Sixty a year, six to a vehicle: the shaft that takes a thruster's torque out to its propeller. The datum is the outer face of the thruster's cap; "in" is toward the motor.

- Gear output: 8 mm bore with a flat 3 mm from centre, 51 to 60 in.
- Two ball bearings, 12×28×8, at 40 to 48 and 20 to 28 in; their outer rings cannot move apart.
- Lip seal for 12 mm, 12 to 18 in.
- Face seal for 12 mm, just outside the cap, to be held at 12 mm length by a 2 mm washer.
- Propeller: bore 8, hub from 14 to 40 out, slotted for a 3 mm cross pin centred 18 out; then a 2 mm washer and an M8 lock nut 9.2 high.

Loads: 1.2 N·m at 1,000 rpm both ways, 2.1 at peak; 60 N thrust either way, plus 113 N inward from the sea. The outer end runs in salt water.

Half of this shaft lives in the sea with seals rubbing on it, so it is stainless 316, turned, with bearing seats and seal land ground.

A 15 mm collar, 12 long, fills the space between the bearings. Thrust either way goes through it into one inner ring, and so into the housing. The bearing seats are 12.005 mm for a light press. The seal land beyond is 11.96, so the outer bearing slips over it without scoring it.

At 12 mm outside the cap the shaft steps down to 8 mm. The washer stops on that shoulder, which sets the face seal's length however hard the nut is pulled.

The cross pin carries the torque. At its hole the section modulus is about 67 mm³, so 2.1 N·m gives 31 MPa; the flatted inner end sees no more. The M8 thread begins 3 mm inside the hub's outer end, so the nut always clamps.

The model, in build123d:

```python
"""Propeller shaft, z up and outward from the motor's side; the cap's outer face, the brief's datum, is at z = NOSE_TOP."""

from build123d import *

EDGE = 0.5  # broken edges and lead-ins
NOSE_TOP = 82
SHAFT_D = 12
BEARING_W = 8
BEARING_Z = (34, 54)
COLLAR_D = 15
BEARING_TOP = BEARING_Z[1] + BEARING_W
SEAL_L = 12
JOURNAL_D = SHAFT_D + 0.005
JOURNAL_TOP = BEARING_TOP + 0.5
TANG_D, TANG_FLAT, TANG_Z, SHAFT_PLAY = 8, 3, (22, 32), 0.04
SHAFT_SHOULDER = NOSE_TOP + SEAL_L  # it sets the face seal's length and takes the nut's force
HUB_WASHER_T = 2
HUB_Z = SHAFT_SHOULDER + HUB_WASHER_T
PIN_D = 3
PIN_Z = HUB_Z + 4
SHAFT_THREAD, SHAFT_THREAD_Z, SHAFT_TOP = 8, 119, 136
BASE = (Align.CENTER, Align.CENTER, Align.MIN)
CUT = Mode.SUBTRACT


def half_section(*corners):
    """The half section of a round piece, from (diameter, z) corners."""
    with BuildSketch(Plane.XZ) as sketch:
        Polygon(*[(d / 2, z) for d, z in corners], align=None)
    return sketch.sketch


def ring(inner, outer, z0, z1):
    return half_section((inner, z0), (outer, z0), (outer, z1), (inner, z1))


def rims(builder, *circles):
    """The round edges about the z axis at these (diameter, z)."""
    return [e for e in builder.edges().filter_by(GeomType.CIRCLE) for d, z in circles if abs(e.radius - d / 2) < 0.001 and (e.arc_center - Vector(0, 0, z)).length < 0.001]


tang, seat, collar = TANG_D - SHAFT_PLAY, SHAFT_D - SHAFT_PLAY, (BEARING_Z[0] + BEARING_W, BEARING_Z[1])
with BuildPart() as shaft:
    revolve(ring(0, tang, *TANG_Z), Axis.Z)
    revolve(ring(0, JOURNAL_D, TANG_Z[1], JOURNAL_TOP), Axis.Z)
    revolve(ring(0, COLLAR_D, *collar), Axis.Z)
    revolve(ring(0, seat, JOURNAL_TOP, SHAFT_SHOULDER), Axis.Z)  # the upper bearing slips over the seals' land
    revolve(ring(0, SHAFT_THREAD - SHAFT_PLAY, SHAFT_SHOULDER, SHAFT_THREAD_Z), Axis.Z)
    revolve(ring(0, SHAFT_THREAD, SHAFT_THREAD_Z, SHAFT_TOP), Axis.Z)
    chamfer(rims(shaft, (tang, TANG_Z[0]), (JOURNAL_D, TANG_Z[1]), (seat, SHAFT_SHOULDER)), EDGE)
    chamfer(rims(shaft, (SHAFT_THREAD, SHAFT_TOP)), 2 * EDGE)
    with Locations(Plane.YZ.offset(TANG_FLAT)):
        with Locations((0, TANG_Z[0])):
            Box(TANG_D, 2 * (TANG_Z[1] - TANG_Z[0] - EDGE), TANG_D, align=BASE, mode=CUT)
        with Locations((0, PIN_Z)):
            Hole(PIN_D / 2)

result = shaft.part
```
